Inside the shin of a prosthetic knee, a coil spring helps the leg to straighten. Design the housing that guides and holds it.

Measure from the top of the frame's floor, positive upward. The floor is 8.5 mm thick and has an M18 x 1 through thread. Below it hangs the shin tube, with a 29 mm bore. A plastic carrier of 14.75 mm diameter slides in your housing; its lower end moves between -19.7 and -37.4 mm. A cross pin on the carrier comes down to 8.1 mm above the floor.

The spring stands on an M16 x 1 screwed cap, whose inner face is at -40 mm and whose flange meets your lower end at -47 mm. Spring force is 50 to 103 N, once a step. Rainwater and grit collect on the floor and should stay out of the guide. We build 3,000 knees a year.

The carrier needs a smooth, straight guide, and the cap needs a thread below it. One turned aluminium tube does both; at 103 N strength is no issue, and 6061-T6 keeps it light.

The bore is reamed to 15 mm, which gives the carrier 0.25 mm of play. It runs down to -38 mm, 0.6 mm past the carrier's lowest point, and then opens into the M16 x 1 thread.

The body is 20 mm outside, with 2.5 mm of wall, and leaves 4.5 mm to the shin tube. Its shoulder pulls up against the underside of the floor, so the M18 x 1 thread is tightened against a firm face.

A thin lip stands 4 mm above the floor. Water and grit gather round it instead of running in, and the cross pin still clears it by 4 mm. Overall length is 51 mm. The sleeve is anodised against wear and water.

The model, in OpenSCAD:

```openscad
// Spring sleeve. z = 0 is its lower end, so the top of the frame's floor is at z = 47.
//
// TUBE_TOP_Z (the floor's underside), FLOOR_Z (its top) and SLEEVE_END are heights from the knee's axis.

$fn = 96;

LEAD = 0.4;  // lead-in chamfer
RELIEF = 2;
TUBE_TOP_Z = -120;
FLOOR_Z = -111.5;
SLEEVE_D = 20;
SLEEVE_BORE = 15;
SLEEVE_THREAD = 18;
SLEEVE_END = -158.5;
SLEEVE_LIP = 4;
CAP_THREAD = 16;
CAP_L = 7;

r = SLEEVE_D / 2;
thread = SLEEVE_THREAD / 2;
inner = SLEEVE_BORE / 2;
shoulder = TUBE_TOP_Z - SLEEVE_END;
top = FLOOR_Z - SLEEVE_END;

module sleeve() {
    rotate_extrude()
        polygon([
            [CAP_THREAD / 2, 0],
            [r - LEAD, 0],
            [r, LEAD],
            [r, shoulder],
            [thread - 0.65, shoulder],
            [thread - 0.65, shoulder + RELIEF],
            [thread, shoulder + RELIEF],
            [thread, top - 0.65],
            [thread - 0.65, top],
            [thread - 0.65, top + SLEEVE_LIP],
            [inner, top + SLEEVE_LIP],
            [inner, CAP_L + 2],
            [CAP_THREAD / 2, CAP_L + 2]
        ]);
}

sleeve();
```
